Standing still on a robot's elbow, this part carries the two taper roller bearings in which the forearm rolls, and with them a peak bending moment of 2,900 N m. Measured forward from the front face of the reducer's 142 mm flange: a 118 mm nose on the reducer reaches 10 mm, the rim of the elbow's 144 mm recess is at 4, the bearing cups (110 outside, 16 wide) have their backs toward each other at 57 and 97, a shaft seal 110 x 8 follows the front bearing, and the turning flange, 158 mm across, begins at 129. Twelve 11 mm holes through that flange, on a 132 circle, let screws and their key pass. Twelve M6 threads in the elbow, reached through clearance holes in the reducer's flange on a 132 circle, are available; grease must be kept in and let out by an M10 x 1 plug, a 4 mm gauge pin needs a hole near the front, and 300 are made a year.

I turn the sleeve from C45 tube. It is 128 mm long and 158 outside, flush with the turning flange, from which it keeps 1 mm.

It stands on the reducer's flange and is centred by the 118 nose, with an O-ring in the chamfer there. The rear end is stepped down to 143 and stays 0.5 clear of the elbow's rim, so only the flange face bears.

Between the cups a 102 mm bore leaves a shoulder 40 long for both backs. The cup seats are 0.03 under 110, for a tight fit.

Twelve M6 screws clamp sleeve and reducer together. The moment asks 4 × 2,900 / (12 × 0.132) = 7.3 kN of the worst one; drawn up to 13 kN, they keep the face shut. Their 11 mm counterbores run 98 deep from the front, so the screws grip only 30 mm of sleeve. They leave 5.5 mm of wall to the cup seats.

The grease outlet enters between the bearings, and the gauge hole lies 8 mm from the front.

The part in FreeCAD (millimetres):

```python
"""J4 sleeve. Stands on the J4 reducer's flange, centred by its body, and carries both bearings of the forearm.
An O-ring lies in its chamfer. Its screws are drawn up to 13 kN each, and the forearm's peak moment asks 7.3, so the face stays shut.
z runs forward along the forearm's axis, and the front face of the reducer's flange, on which the sleeve stands, is at z = 329."""

import math
import FreeCAD as App
import Part
from FreeCAD import Vector

STOCK = 3  # the cutters of the grease and gauge holes start so far outside the surface
PX = Vector(1, 0, 0)
PZ = Vector(0, 0, 1)
DRILL_POINT = 118

R4_FLANGE = 14
R4_BODY, R4_BODY_TOP = 118, 24
R4_CASE_PCD, R4_CASE_COUNT, R4_CASE_FIRST = 132, 12, 15
SCREW_CLEAR, SCREW_SINK = 6.6, 11  # M6
PORT_THREAD, PORT_DRILL = 10, 9  # M10x1
RING_J4 = 1.5
RING_CHAMFER = 1.4
ZERO_PIN = 4  # every axis is set to zero by a gauge, whose pins enter a reamed hole in each of its two links
ZERO_DEPTH = 6
COLLAR_X = (272, 333)
J4_SEAT_X = 315
SLEEVE_END = 457
SLEEVE_R = 79
SLEEVE_SPIGOT = 143
SLEEVE_FLOOR = 359
SLEEVE_SHOULDER = 102
J4_BEARING = (80, 110, 20)
J4_BEARING_X = (366, 446)


def circle_of(pcd, count, first=0, z=0):
    angles = [math.radians(first + 360 * k / count) for k in range(count)]
    return [Vector(pcd / 2 * math.cos(a), pcd / 2 * math.sin(a), z) for a in angles]


def spin(profile):
    """Revolves (radius, height) about z."""
    points = [Vector(r, 0, z) for r, z in profile]
    face = Part.Face(Part.makePolygon(points + points[:1]))
    return face.revolve(Vector(0, 0, 0), PZ, 360)


def drill(profile, spots, way):
    """Cutters of like holes, (radius, depth), from their mouths along way."""
    cutter = spin(profile)
    turn = App.Rotation(PZ, way)
    return [cutter.transformed(App.Placement(p, turn).toMatrix()) for p in spots]


def blind(r, depth, core, drilled):
    """Profile of a threaded or reamed hole, whose drill goes on to drilled."""
    tip = core / math.tan(math.radians(DRILL_POINT / 2))
    return [(0, -STOCK), (r, -STOCK), (r, depth), (core, depth), (core, drilled), (0, drilled + tip)]


SLEEVE_SEAT, SLEEVE_STEP = J4_SEAT_X + R4_FLANGE, J4_SEAT_X + R4_BODY_TOP + 1
ring_chamfer = RING_CHAMFER * RING_J4

SLEEVE_REAR = [(SLEEVE_SPIGOT / 2 - 0.5, SLEEVE_SEAT), (SLEEVE_SPIGOT / 2, SLEEVE_SEAT + 0.5),
               (SLEEVE_SPIGOT / 2, COLLAR_X[1] + 0.5), (SLEEVE_R - 0.5, COLLAR_X[1] + 0.5), (SLEEVE_R, COLLAR_X[1] + 1)]
SLEEVE_FRONT = [(SLEEVE_R, SLEEVE_END - 0.5), (SLEEVE_R - 0.5, SLEEVE_END)]
CUP_R, CUP_BACKS = J4_BEARING[1] / 2 - 0.015, (J4_BEARING_X[0] + J4_BEARING[2], J4_BEARING_X[1] - J4_BEARING[2])  # N7
SLEEVE_FRONT_BORE = [(CUP_R + 1, SLEEVE_END), (CUP_R, SLEEVE_END - 1), (CUP_R, CUP_BACKS[1]), (SLEEVE_SHOULDER / 2, CUP_BACKS[1])]
SLEEVE_REAR_BORE = [(R4_BODY / 2 + ring_chamfer, SLEEVE_SEAT), (R4_BODY / 2, SLEEVE_SEAT + ring_chamfer),
                    (R4_BODY / 2, SLEEVE_STEP), (CUP_R + 1, SLEEVE_STEP), (CUP_R + 1, J4_BEARING_X[0]),
                    (CUP_R, J4_BEARING_X[0] + 2), (CUP_R, CUP_BACKS[0]), (SLEEVE_SHOULDER / 2, CUP_BACKS[0])]

# case screws
sink, through = SLEEVE_END - SLEEVE_FLOOR, SLEEVE_END - SLEEVE_SEAT
SLEEVE_HOLES = drill([(0, 0), (SCREW_SINK / 2, 0), (SCREW_SINK / 2, sink), (SCREW_CLEAR / 2, sink), (SCREW_CLEAR / 2, through), (0, through)],
                     circle_of(R4_CASE_PCD, R4_CASE_COUNT, R4_CASE_FIRST, SLEEVE_END), -PZ)
# J4 grease outlet
SLEEVE_PORT = drill(blind(PORT_THREAD / 2, PORT_THREAD, PORT_DRILL / 2, SLEEVE_R - SLEEVE_SHOULDER / 2 + 1),
                    [Vector(SLEEVE_R, 0, sum(J4_BEARING_X) / 2)], -PX)
# zero gauge
SLEEVE_ZERO = drill(blind(ZERO_PIN / 2, ZERO_DEPTH, (ZERO_PIN - 0.2) / 2, ZERO_DEPTH + 0.5),
                    [Vector(SLEEVE_R, 0, SLEEVE_END - 8)], -PX)

sleeve = spin(SLEEVE_REAR + SLEEVE_FRONT + SLEEVE_FRONT_BORE + SLEEVE_REAR_BORE[::-1])
sleeve = sleeve.cut(SLEEVE_HOLES + SLEEVE_PORT + SLEEVE_ZERO)

result = sleeve.removeSplitter()
Part.show(result)
```
